We need the piece that joins a robot's forearm to its hollow spindle. Positions run forward along the spindle.

The spindle is a steel tube, 50 mm inside, and 58.06 outside from a 61.6 mm shoulder at 254 to its end at 281. It has a 5 mm key, 10 long, at 266. A crossed roller bearing, 100 × 140 × 16, sits at 262 to 278. The forearm's face meets it at 278, with a 100 mm recess 3.2 deep, six M6 clearance holes on an 82 mm circle and a 5 mm dowel hole at radius 41. A 14 mm way for the wrist's wires leads into the forearm at radius 40. Seen from the front and counted anticlockwise from the key, the first screw hole is at 30 degrees, the wire way at 64 and the dowel hole at 240. Behind the bearing a cable guide leaves 123 mm of bore, and a plastic drum on the tube, which can only be put on from the front, ends at 252.

It transmits 100 N m at peak and about 200 N m of bending. The bearing must run true to the tube. 2,000 a year.

The forearm's face can clamp the bearing's inner ring if this hub gives it a shoulder. So the hub is a stepped ring: a 112 mm flange from 254 to 262 behind the bearing, then a 99.99 mm seat, on which the ring slides. The seat runs on to 281, so its nose enters the forearm's recess by 3 mm and centres it. The recess is 0.2 deeper, so the six screws really pinch the ring.

The bore is a press fit of 0.06 on the tube. That gives about 25 MPa, and over 300 N m at a friction of 0.12, so the key in its broached way only backs it up.

C45 is strong enough unhardened and turns well. The press fit swells the seat by 0.012 mm, more than the 0.01 by which it is to clear the ring. So the bore is ground first, and the seat is left 0.2 over and ground to 99.99 with its shoulder once the hub is on the tube. The tube runs true meanwhile, which makes the bearing true to it. The plastic drum cannot pass the hub, so it goes on the tube first and is wrapped against the grit. Six M6 threads 16 deep, the dowel hole and the 14 mm wire way fit between bore and seat, with 3 mm left outside the wire way.

CAD program (FreeCAD, mm):

```python
"""R hub."""

import math
import FreeCAD as App
import Part
from FreeCAD import Vector

UP = Vector(0, 0, 1)


def polar(radius, angle):
    return radius * math.cos(math.radians(angle)), radius * math.sin(math.radians(angle))


def circle_of(count, diameter, start=0):
    return [polar(diameter / 2, start + 360 * k / count) for k in range(count)]


LEAD_IN = 0.5
SLIP = 0.04  # clearance of the key, added to the width of its way
SEAT = 0.01  # taken off the bearing's bore, so that its ring slides on
PITCH = {3: 0.5, 4: 0.7, 5: 0.8, 6: 1, 8: 1.25, 10: 1.5, 12: 1.75, 16: 2}
R_BEARING_BORE = 100
R_BEARING_AT = 262
R_BOLTS, R_DOWEL, R_WIRE_WAY, WIRE_WAY_D = circle_of(6, 82, 30), polar(41, 240), polar(40, 64), 14
R_HUB_START, R_HUB_END = 254, 281
R_HUB_FLANGE_D, R_HUB_BORE_D = 112, 58
TUBE_KEY_WIDTH, TUBE_KEY_FLOOR = 5, 26.5  # DIN 6885; its seat's floor from the axis


def spun(points):
    """A solid of revolution about z, from (radius, z) points."""
    wire = Part.makePolygon([Vector(r, 0, z) for r, z in points + points[:1]])
    return Part.Face(wire).revolve(Vector(0, 0, 0), UP, 360)


def tap_drill(d):
    return round(20 * (d - PITCH[d])) / 20


def threaded_hole(d, depth):
    """A blind thread's core hole runs on for two and a half pitches."""
    r, core = d / 2, tap_drill(d) / 2
    floor = -depth - 2.5 * PITCH[d]
    tip = floor - core * math.tan(math.radians(20))
    return spun([(0, 0.5), (r, 0.5), (r, -depth), (core, -depth), (core, floor), (0, tip)])


def dowel_hole(d, depth):
    r = d / 2
    tip = -depth - r * math.tan(math.radians(31))
    return spun([(0, 0.5), (r, 0.5), (r, -depth), (0, tip)])


def turned():
    """The round piece, with a lead-in on each corner that stands out."""
    flange = R_HUB_FLANGE_D / 2
    seat = (R_BEARING_BORE - SEAT) / 2
    bore = R_HUB_BORE_D / 2
    return spun([
        (bore + LEAD_IN, R_HUB_START),
        (flange - LEAD_IN, R_HUB_START),
        (flange, R_HUB_START + LEAD_IN),
        (flange, R_BEARING_AT - LEAD_IN),
        (flange - LEAD_IN, R_BEARING_AT),
        (seat, R_BEARING_AT),
        (seat, R_HUB_END - LEAD_IN),
        (seat - LEAD_IN, R_HUB_END),
        (bore + LEAD_IN, R_HUB_END),
        (bore, R_HUB_END - LEAD_IN),
        (bore, R_HUB_START + LEAD_IN),
    ])


def keyway(width, reach):
    return Part.makeBox(reach, width, 1000, Vector(0, -width / 2, -500))


TUBE_KEYWAY = TUBE_KEY_WIDTH + SLIP, TUBE_KEY_FLOOR + TUBE_KEY_WIDTH + 0.2

hub = turned().cut(keyway(*TUBE_KEYWAY))

# forearm threads
thread = threaded_hole(6, 16)
holes = [thread.translated(Vector(x, y, R_HUB_END)) for x, y in R_BOLTS]

# wire way
holes.append(Part.makeCylinder(WIRE_WAY_D / 2, R_HUB_END - R_HUB_START + 2, Vector(*R_WIRE_WAY, R_HUB_START - 1)))

# dowel hole
holes.append(dowel_hole(5, 10).translated(Vector(*R_DOWEL, R_HUB_END)))

for hole in holes:
    hub = hub.cut(hole)

result = hub
Part.show(result)
```
